- Last segment of a robot thumb. A soft pad covers its gripping side from about 25 mm beyond the joint.
- Datum: middle of the joint axis; x along it, y away from the gripping side, z towards the tip.
- Frame: cheeks 9.4 mm apart and 12.4 mm over their outsides, with a 2.96 mm pivot. For stopping it offers a wall at y = 5.8 and two noses 4.7 mm from the axis, whose stop faces lie 35° from y towards -z.
- Travel is 62°, with stops 2° beyond each end.
- A worm wheel 13 mm across and 4.6 mm wide sits on the pivot and turns this part. It has a flat 3.2 mm from the axis, facing the tip.
- Two links join at y = 6.7, z = -4.4. They lie at x = ±6.3 to ±7.8, and from each a 2.56 mm journal stands out 1.6 mm. It is the shoulder of a screw that is put in from outside, with a head 3.6 mm across and 1.1 mm high.
- Load: 40 N at z = 42. That means 3.8 N m at the wheel and 142 N per link.
- At most 60 mm beyond the axis and 21 mm wide.
- 10,000 a year.

The wheel's torque decides the material. Passed through a flat at a lever of about 3 mm, 3.8 N m is roughly 1.3 kN on a few square millimetres, which would make a plastic creep. A380 die casting takes it and still gives the rounded outside shape, which is then painted.

The tongue is 9.1 mm wide and has a 4.7 mm slot for the wheel. The slot's roof bears on the wheel's flat as a key. A 4 mm bore takes a bronze bush that runs on the pivot and holds the wheel in place.

Two lugs, about 1.4 mm thick, stand outside the links and turn on the journals. Less the chamfer at the mouth, 1.2 mm bears: 142 / (2.56 × 1.2) = 46 MPa. A heel on the tongue meets the frame's wall when the thumb opens, and two toes meet the noses when it shuts.

A core from the root and a socket under the pad hollow out the casting. The socket also keys the pad. The tip ends in a dome, 53 mm beyond the axis.

CAD program (CadQuery, mm):

```python
"""Thumb tip."""

import math
import cadquery as cq

CORE_DRAFT = 0.6
SKIN_DRAFT = 1.5
LEAD_IN = 0.3
THUMB_TIP_RANGE = 62
OVERRUN = 2  # the stops lie this far beyond the ranges
THUMB_LUG = (6.7, -4.4)  # y, z from the thumb's outer joint
WHEEL_FLAT = 3.2
HUB_BUSH_D = 4
HUB_BUSH_HEAD_D = 4.6
CHEEK_OUT = 6.2
TONGUE = 4.55
TONGUE_R = 4.4
WHEEL_SLOT = 2.4
HOUSING_FRONT = 5.8
SIDE_LINK_IN = 6.3
SIDE_LINK_T = 1.5
SIDE_LINK_OUT = SIDE_LINK_IN + SIDE_LINK_T
SHOULDER_D = 2.6
SHOULDER_L = 1.6
SHOULDER_HEAD_D = 3.6
LUG_SEAT = SIDE_LINK_OUT + SHOULDER_L - 0.1
TOE_ANGLE, TOE_R, HEEL_Z = -35, 6.2, 5.4  # stops of the thumb tip
THUMB_TIP_DOME, THUMB_TIP_MID, THUMB_PAD_FROM, THUMB_PAD_SEAT, THUMB_POCKET_END = 12.4, 5, 24.8, 4.4, 10.6
THUMB_TIP_ROWS = [(-6, 9.3, -3.6, 12.4, 4.5, 4.5), (8, 9.1, -3.5, 12.3, 3.8, 4), (17, 8.5, -3.2, 12.1, 3, 3.1), (27, 8, -3.4, 11.7, 2.6, 2.6), (34, 7.8, -4, 11.2, 2.4, 2.4), (40.7, 7.4, -3.8, 10.5, 2.3, 2.2)]


def outline(corners, plane, w, inset=0.0):
    """A closed outline through corners (u, v, radius), on the named plane moved to w, moved inward by inset."""
    spots = [cq.Vector(c[0], c[1]) for c in corners]
    turn = math.copysign(1, sum(a.cross(b).z for a, b in zip(spots, spots[1:] + spots[:1])))
    bends = []
    for k, corner in enumerate(corners):
        a, b = (spots[k] - spots[k - 1]).normalized(), (spots[(k + 1) % len(spots)] - spots[k]).normalized()
        tip = spots[k] + cq.Vector(-a.y - b.y, a.x + b.x) * (turn * inset / (1 + a.dot(b)))
        bend = [tip]
        if len(corner) > 2 and corner[2]:
            radius, half = max(corner[2] - inset * math.copysign(1, a.cross(b).z * turn), 0.1), math.acos(a.dot(b)) / 2
            bend = [tip - a * (radius * math.tan(half)), tip + (b - a).normalized() * (radius * (1 / math.cos(half) - 1)), tip + b * (radius * math.tan(half))]
        bends.append([(p.x, p.y) for p in bend])
    last = bends[0][0]
    wp = cq.Workplane(plane, origin=tuple(0 if a in plane else w for a in "XYZ")).moveTo(*last)
    for bend in bends:
        if math.dist(last, bend[0]) > 1e-6:
            wp = wp.lineTo(*bend[0])
        if len(bend) == 3:
            wp = wp.threePointArc(bend[1], bend[2])
        last = bend[-1]
    return wp.close()


def oblong(u0, u1, v0, v1, r=0):
    """Corners of a rectangle."""
    return [(u0, v0, r), (u1, v0, r), (u1, v1, r), (u0, v1, r)]


def prism(corners, plane, start, end, draft, parting=None):
    """The outline drawn out from start to end. It narrows from start, or both ways from the parting."""
    widest, levels = (start, (start, end)) if parting is None else (parting, (start, parting, end))
    wires = [outline(corners, plane, w, abs(w - widest) * math.tan(math.radians(draft))).val() for w in levels]
    return cq.Workplane(obj=cq.Solid.makeLoft(wires, True))


def reamed(at, d, depth, lead_d):
    """What a reamer takes away, from at towards -x, with a lead-in."""
    r, lead = d / 2, lead_d / 2
    profile = [(0.3, 0), (0.3, lead), (0, lead), (r - lead, r), (-depth, r), (-depth, 0)]
    return cq.Workplane("XY", origin=at).polyline(profile).close().revolve(360, (0, 0), (1, 0))


def section(z, x0, x1, y0, y1, n_front, n_back, mid, slope):
    """The outline across z: two superellipses that meet at y = mid and lean in from there by slope."""
    x, half, edges = (x0 + x1) / 2, (x1 - x0) / 2, []
    for high, power in ((y0 - mid, n_front), (y1 - mid, n_back)):
        lean, fine = min(slope * abs(high), 0.6 * half), []
        for k in range(201):
            rise, across = math.sin(k * math.pi / 200) ** (2 / power) * (0 < k < 200), math.cos(k * math.pi / 200)
            across = math.copysign(abs(across) ** (2 / power), across)
            fine.append((x + (half - lean * rise) * across, mid + high * rise, z))
        run = [0]
        for a, b in zip(fine, fine[1:]):
            run.append(run[-1] + math.dist(a, b))
        points = [fine[0]]
        for k in range(1, 16):
            s = run[-1] * k / 16
            i = sum(length <= s for length in run) - 1
            t = (s - run[i]) / (run[i + 1] - run[i])
            points.append(tuple(a + (b - a) * t for a, b in zip(fine[i], fine[i + 1])))
        points.append(fine[-1])
        ways = [cq.Vector(-lean, way * high, 0).normalized() * (run[-1] / 16) for way in (1, -1)]
        edges.append(cq.Edge.makeSpline([cq.Vector(*p) for p in points], ways, parameters=list(range(17)), scale=False))
    return cq.Wire.assembleEdges(edges)


def even(rows, count):
    """Rows at even steps, on curves that pass through the given ones and never overshoot them."""
    steps = [math.hypot(b[0] - a[0], max(abs(v - u) for u, v in zip(a[1:5], b[1:5]))) for a, b in zip(rows, rows[1:])]
    rates = [[(v - u) / h for u, v in zip(a, b)] for a, b, h in zip(rows, rows[1:], steps)]
    slopes = [rates[0], *([2 * p * q / (p + q) if p * q > 0 else 0 for p, q in zip(a, b)] for a, b in zip(rates, rates[1:])), rates[-1]]
    out = []
    for i in range(count):
        s, k = i * sum(steps) / (count - 1), 0
        while k < len(steps) - 1 and s > steps[k]:
            s, k = s - steps[k], k + 1
        t, h = s / steps[k], steps[k]
        out.append([(1 + 2 * t) * (1 - t) ** 2 * a + t * (1 - t) ** 2 * h * p + t * t * (3 - 2 * t) * b + t * t * (t - 1) * h * q for a, b, p, q in zip(rows[k], rows[k + 1], slopes[k], slopes[k + 1])])
    return out


def rate(rows, k, column):
    a, b = rows[max(k - 1, 0)], rows[min(k + 1, len(rows) - 1)]
    return (b[column] - a[column]) / (b[0] - a[0])


def domed(rows, depth):
    """The rows with a dome on their far end."""
    z, x0, x1, y0, y1, n_front, n_back, mid = rows[-1]
    dome = []
    for angle in (12, 24, 36, 48, 58, 67, 75, 83):
        f, along = math.cos(math.radians(angle)), depth * math.sin(math.radians(angle))
        dome.append((z + along, x0 * f, x1 * f, mid + (y0 - mid) * f, mid + (y1 - mid) * f, n_front, n_back, mid))
    return [*rows, *dome]


def sculpted(rows, count=22, draft=SKIN_DRAFT):
    """A smooth solid along z through rows (z, x0, x1, y0, y1, n_front, n_back, mid)."""
    rows = even(rows, count)
    slopes = [math.tan(math.radians(draft)) * min(math.hypot(1, max(abs(rate(rows, k, 1)), abs(rate(rows, k, 2)))), 4) for k in range(count)]
    return cq.Workplane(obj=cq.Solid.makeLoft([section(*row, slope) for row, slope in zip(rows, slopes)]))


def wheel_slot():
    """The slot in a segment's tongue; its roof is the key that the wheel's flat bears on."""
    return prism(oblong(-WHEEL_SLOT + 0.04, WHEEL_SLOT - 0.04, -5, 5), "XY", WHEEL_FLAT, -7, -CORE_DRAFT)


def thumb_tip_rows():
    rows = [(z, -w, w, front, back, nf, nb, THUMB_TIP_MID) for z, w, front, back, nf, nb in THUMB_TIP_ROWS]
    return domed(rows, THUMB_TIP_DOME)


def thumb_pad_room():
    return outline([(-9, THUMB_PAD_FROM - 1.2), (THUMB_PAD_SEAT, THUMB_PAD_FROM + 1.8, 7), (THUMB_PAD_SEAT, 60), (-9, 60)], "YZ", -11).extrude(22)


def thumb_socket():
    """The cored socket that keys the thumb's pad."""
    return prism([(-5.9, 3.7, 0.6), (-4.6, -1.3, 3), (4.6, -1.3, 3), (5.9, 3.7, 0.6)], "XY", 34, THUMB_POCKET_END + 2.2, CORE_DRAFT)


def thumb_tip_core():
    """The core from the root."""
    ends = [outline([(-w, y0, 0.6), (w, y0, 0.6), (w - 0.9, y1, r), (0.9 - w, y1, r)], "XY", z).val() for z, w, y0, y1, r in ((THUMB_POCKET_END - 1, 6.3, 5.7, 10.8, 3), (37, 4.8, 6.2, 9.1, 1.8))]
    return cq.Workplane(obj=cq.Solid.makeLoft(ends, True))


def tongue_coring():
    return prism(oblong(-2.5, 2.5, 5.6, 9.8, 0.8), "XZ", HOUSING_FRONT, -0.8, 3)


def lug_recess():
    return cq.Workplane("YZ", origin=(LUG_SEAT, *THUMB_LUG)).circle((SHOULDER_HEAD_D + 0.3) / 2).extrude(11 - LUG_SEAT)


def polar(r, angle):
    return r * math.cos(math.radians(angle)), r * math.sin(math.radians(angle))


def thumb_tongue():
    """Its heel meets the frame's wall when the thumb is open, and its toe the frame's two noses when it is shut."""
    lean, toe = math.tan(math.radians(OVERRUN)), TOE_ANGLE - THUMB_TIP_RANGE - OVERRUN
    side = [(-2.6, 12), (-3.2, 4.5, 3), (-TONGUE_R, 1.5, 2), (-TONGUE_R, -TONGUE_R, 4.35), (TONGUE_R, -TONGUE_R, 4.35), (TONGUE_R, HEEL_Z - 1.3, 0.8), *((HOUSING_FRONT - z * lean, z) for z in (HEEL_Z, 12))]
    toe_half = TONGUE - LEAD_IN - 0.05
    toes = outline([polar(3.5, toe), polar(TOE_R, toe), polar(TOE_R, toe - 12), polar(3.5, toe - 55)], "YZ", -toe_half).extrude(2 * toe_half)
    return (
        outline(side, "YZ", -TONGUE - 0.1)
        .extrude(2 * (TONGUE + 0.1))
        .faces("|X").edges().chamfer(LEAD_IN + 0.1)
        .intersect(prism(oblong(-TONGUE, TONGUE, -9, 14), "XZ", -6, 7, CORE_DRAFT, parting=0))
        .union(toes)
    )


def thumb_tip_casting():
    y, z = THUMB_LUG
    lug_in = SIDE_LINK_OUT + 0.12
    skirt = [(-6, THUMB_POCKET_END + 1.5), (1, 6, 3), (3.6, z), (9.8, z), (11.3, THUMB_POCKET_END - 0.5), (15, THUMB_POCKET_END - 0.3), (15, -10), (-6, -10)]
    lug = cq.Workplane("YZ", origin=(lug_in - 0.5, y, z)).circle(3.4).extrude(2.7).faces(">X").edges().fillet(1)
    cheeks = prism(
        [(-lug_in, -12), (lug_in, -12), (lug_in, z + 2.6), (CHEEK_OUT + 0.2, z + 11.5), (CHEEK_OUT + 0.2, THUMB_POCKET_END), (-CHEEK_OUT - 0.2, THUMB_POCKET_END), (-CHEEK_OUT - 0.2, z + 4), (-lug_in, z + 2.6)],
        "XZ", -6, 15, -CORE_DRAFT, parting=THUMB_TIP_MID + 0.3,
    )
    recess = lug_recess()
    return (
        sculpted(thumb_tip_rows())
        .cut(outline(skirt, "YZ", -11).extrude(22))
        .cut(thumb_pad_room())
        .union(lug)
        .union(lug.mirror("YZ"))
        .cut(cheeks)
        .union(thumb_tongue())
        .cut(thumb_socket())
        .cut(thumb_tip_core())
        .cut(wheel_slot())
        .cut(tongue_coring())
        .cut(recess)
        .cut(recess.mirror("YZ"))
    )


tongue_bore = reamed((TONGUE, 0, 0), HUB_BUSH_D, 2 * TONGUE, HUB_BUSH_HEAD_D)
lug_bore = reamed((LUG_SEAT, *THUMB_LUG), SHOULDER_D, SHOULDER_L, SHOULDER_D + 0.4)

result = thumb_tip_casting().cut(tongue_bore).cut(lug_bore).cut(lug_bore.mirror("YZ"))
```
